This is the upper block of a lift carriage: it rests on the ball nut and joins it to two side plates and the guide rollers. The datum is the screw's axis and the block's underside, x forward.

The nut's body is 36 mm across and reaches 47 mm up into the block. It needs 0.8 mm of float each way. Its flange lies below, under a rubber pad, on six shoulder screws with M4 × 8 threads, on a 47 mm circle at 45, 90, 135, 225, 270 and 315 degrees.

The side plates' inner faces are 46 mm each side; each has 6.6 mm holes at x -22, 12 and 38 mm up. A 12 mm roller pin crosses at x 31, 26 mm up; its rollers press forward on the mast, so it pushes the block back with 1.25 kN. Two side rollers turn on M6 shoulder screws behind the block, 19.25 mm each side and 25 mm up, with 600 N on one.

Lift force reaches 1,350 N. A 15 mm rubber stop meets the top at x 31. The mast leaves room from x -32 to 44. 200 a year.

Holes from four sides have to stay true to one another, so this is one piece of 6061, milled from below and above and then from each side.

The side plates give the width, 92 mm. Lengthwise it runs from x -30 to 40, which leaves 2 and 4 mm to the mast's parts. The front edge can't come much further back: the pin's hole has 3 mm of metal ahead of it and 6 mm behind it to the bore, and the rubber stop needs its full face. A height of 50 mm covers the nut's body and keeps the plates' screws 26 mm apart against twisting.

The bore is 38 mm, 1 mm clear of the nut all round, so the shoulder screws limit the float. The roller pin passes right through, so the block backs it between the plates. The M4 threads are 10 mm deep, and their drilled holes end about 8 mm below the pin. The side plates' M6 threads are 14 mm deep.

CAD program (build123d, mm):

```python
"""Nut block."""

import math
from typing import NamedTuple
from build123d import *

UP = (0, 0, 1)
AHEAD = (1, 0, 0)
RIGHT = (0, -1, 0)
SIDES = (1, -1)  # left, right
PITCH = {3: 0.5, 4: 0.7, 5: 0.8, 6: 1, 8: 1.25}  # ISO coarse threads
TAP_DRILL = {3: 2.5, 4: 3.3, 5: 4.2, 6: 5, 8: 6.8}
LEAD_IN = 0.5


def both(points):
    """The points on the left, then their images on the right."""
    return [(p[0], side * p[1], *p[2:]) for side in SIDES for p in points]


def level(points, z):
    return [(x, y, z) for x, y in points]


def polar(radius, angles):
    return [(radius * math.cos(math.radians(a)), radius * math.sin(math.radians(a))) for a in angles]


RAIL_TOP = 105
B6201 = (12, 32, 10)
HEIGHT, CAP_T, FOOT_T = 1700, 6, 12
MAST_DEPTH = 110
MAST_LOW, MAST_TOP = RAIL_TOP + FOOT_T, HEIGHT - CAP_T
TRACK_T = 4
TRACK_W = 41.6
TRACK_FRONT = MAST_DEPTH / 2 - TRACK_T
GUIDE_RIB_T = 8
FOOT_BLOCK_H = 18
TOP_BLOCK_H = 40
TOP_BLOCK_Z = MAST_TOP - TOP_BLOCK_H
BUFFER_H = 15
STROKE = 1250
NUT_FLANGE_T = 10
NUT_BOLTS = polar(47 / 2, (45, 90, 135, 225, 270, 315))
NUT_BORE, NUT_PAD = 38, (37, 60, 2)  # the carriage lies on a rubber pad, and the nut floats 0.8 each way on its pins
NUT_PIN = (5, NUT_FLANGE_T + NUT_PAD[2], 4, 8, 9, 4)  # a shoulder screw: diameter and length of shoulder, thread and head
CHEEK_INSIDE = 46
CARRIAGE_REAR, CARRIAGE_FRONT = -30, 40  # from the screw
GUIDE_BLOCK_Z = MAST_LOW + FOOT_BLOCK_H + BUFFER_H
GUIDE_BLOCK_H = 30
NUT_BLOCK_H = 50
NUT_BLOCK_Z = TOP_BLOCK_Z - BUFFER_H - STROKE - NUT_BLOCK_H
ROLLER_D = 40
ROLLER_SPAN = 200
LOWER_ROLLER = (TRACK_FRONT - TRACK_W + ROLLER_D / 2, GUIDE_BLOCK_Z + GUIDE_BLOCK_H / 2)  # the load presses it back
UPPER_ROLLER = (TRACK_FRONT - ROLLER_D / 2, LOWER_ROLLER[1] + ROLLER_SPAN)  # and this one ahead
SIDE_ROLLER_D = 30
SIDE_ROLLER_PLAY = 0.25
SIDE_ROLLER_Y = (GUIDE_RIB_T + SIDE_ROLLER_D) / 2 + SIDE_ROLLER_PLAY
SHOULDER = (8, 10, 6, 11, 13, 5.5)  # ISO 7379 shoulder screw
CHEEK_BOLT_X = -22
NUT_BLOCK_BOLT_Z = (NUT_BLOCK_Z + 12, NUT_BLOCK_Z + NUT_BLOCK_H - 12)


class Drilling(NamedTuple):
    at: tuple
    along: tuple
    d: float
    depth: float
    thread: int = 0
    thread_depth: float = 0
    countersink: float = 0
    point: float = 0


def drilled(points, along, d, depth, point=0):
    """A blind hole ends in its drill's point, of so many degrees."""
    return [Drilling(p, along, d, depth, point=point) for p in points]


def tapped(points, along, size, depth, through=False):
    """A blind hole is drilled three pitches deeper than its thread."""
    return [Drilling(p, along, TAP_DRILL[size], depth if through else depth + 3 * PITCH[size], size, depth) for p in points]


def drill(holes):
    """Takes the holes out of the part that is being built."""
    tools = []
    for hole in holes:
        mouth = Plane(hole.at, z_dir=hole.along)
        if hole.depth > hole.thread_depth:
            tools.append(Solid.make_cylinder(hole.d / 2, hole.depth, mouth))
        if hole.thread:
            tools.append(Solid.make_cylinder(hole.thread / 2, hole.thread_depth, mouth))
        if hole.point:
            tools.append(Solid.make_cone(hole.d / 2, 0, hole.d / 2 / math.tan(math.radians(hole.point / 2)), mouth.offset(hole.depth)))
        if hole.countersink:
            tools.append(Solid.make_cone(hole.countersink / 2, hole.d / 2, (hole.countersink - hole.d) / 2, mouth))
    add(tools, mode=Mode.SUBTRACT)


def outline(corners):
    """A face through corners (x, y), or (x, y, radius) where they are rounded."""
    face = Face(Wire.make_polygon([c[:2] for c in corners]))
    if face.normal_at().Z < 0:
        face = Face(Wire.make_polygon([c[:2] for c in reversed(corners)]))
    for x, y, radius in (c for c in corners if len(c) == 3):
        face = face.fillet_2d(radius, [face.vertices().sort_by_distance((x, y, 0))[0]])
    return face


def symmetric(corners):
    """The whole outline from its left half."""
    return [*corners, *[(c[0], -c[1], *c[2:]) for c in reversed(corners)]]


def turned(profile):
    """A solid of revolution about z through corners (radius, z)."""
    return Solid.revolve(Plane.XZ * outline(profile), 360, Axis.Z)


CARRIAGE_OUTLINE = symmetric([(CARRIAGE_REAR, CHEEK_INSIDE, 2), (CARRIAGE_FRONT, CHEEK_INSIDE, 2)])


def block_side_holes(low, height, roller, bolt_heights):
    """For the side rollers from behind, the rollers' pin right through, and the cheeks' screws from each side."""
    holes = tapped(both([(CARRIAGE_REAR, SIDE_ROLLER_Y, height / 2)]), AHEAD, SHOULDER[2], SHOULDER[3] + 2)
    holes += drilled([(roller[0], CHEEK_INSIDE, roller[1] - low)], RIGHT, B6201[0], 2 * CHEEK_INSIDE)
    for side in SIDES:
        holes += tapped([(CHEEK_BOLT_X, side * CHEEK_INSIDE, z - low) for z in bolt_heights], (0, -side, 0), 6, 14)
    return holes


NUT_BLOCK_HOLES = tapped(level(NUT_BOLTS, 0), UP, NUT_PIN[2], NUT_PIN[3] + 2)
NUT_BLOCK_SIDE_HOLES = block_side_holes(NUT_BLOCK_Z, NUT_BLOCK_H, UPPER_ROLLER, NUT_BLOCK_BOLT_Z)
height = NUT_BLOCK_H
bore = NUT_BORE
holes = NUT_BLOCK_HOLES + NUT_BLOCK_SIDE_HOLES

with BuildPart() as block:
    extrude(outline(CARRIAGE_OUTLINE), height)
    add(turned([(0, 0), (bore / 2 + LEAD_IN, 0), (bore / 2, LEAD_IN), (bore / 2, height), (0, height)]), mode=Mode.SUBTRACT)
    drill(holes)

result = block.part
```
